A camera with its lamp and pan-and-tilt head, 12 kg in all, rides 279 out on an arm of 60 x 50 steel tube, 60 wide and 4 thick, whose root stands over a 10 mm steel deck. With the mast down, a moving cable chain arches up to 16 above the deck's top beside it, under the arm's path, and must never touch the arm; design the piece between deck and arm, four a year, for a machine that drives over rough joints in dust and spray.

It has to lift the arm over the chain and hold the camera's moment. The chain takes 16 mm, so a height of 30 leaves 14 mm for its links to bounce and for the arm to sag.

The moment is 12 x 9.81 x 0.279 = 33 N m, under 0.5 kN over a 70 mm long foot, so almost any steel piece is strong enough. A solid block is the cheapest: a 30 x 60 bar of S355 sawn to 70 mm, welded to deck and arm, and painted with them. Its 60 mm width matches the tube's, so the sides are flush. A folded or boxed riser would save under a kilogram, and add cuts and seams that hold dust.

The part in CadQuery (millimetres):

```python
"""Camera block."""

import cadquery as cq

CAMERA_ARM_W = 60
CAMERA_BLOCK_H, CAMERA_BLOCK_L = 30, 70  # it holds the arm 14 over the head chain's arch when the mast is down

result = cq.Workplane("XY").box(CAMERA_BLOCK_L, CAMERA_ARM_W, CAMERA_BLOCK_H, centered=(True, True, False))
```
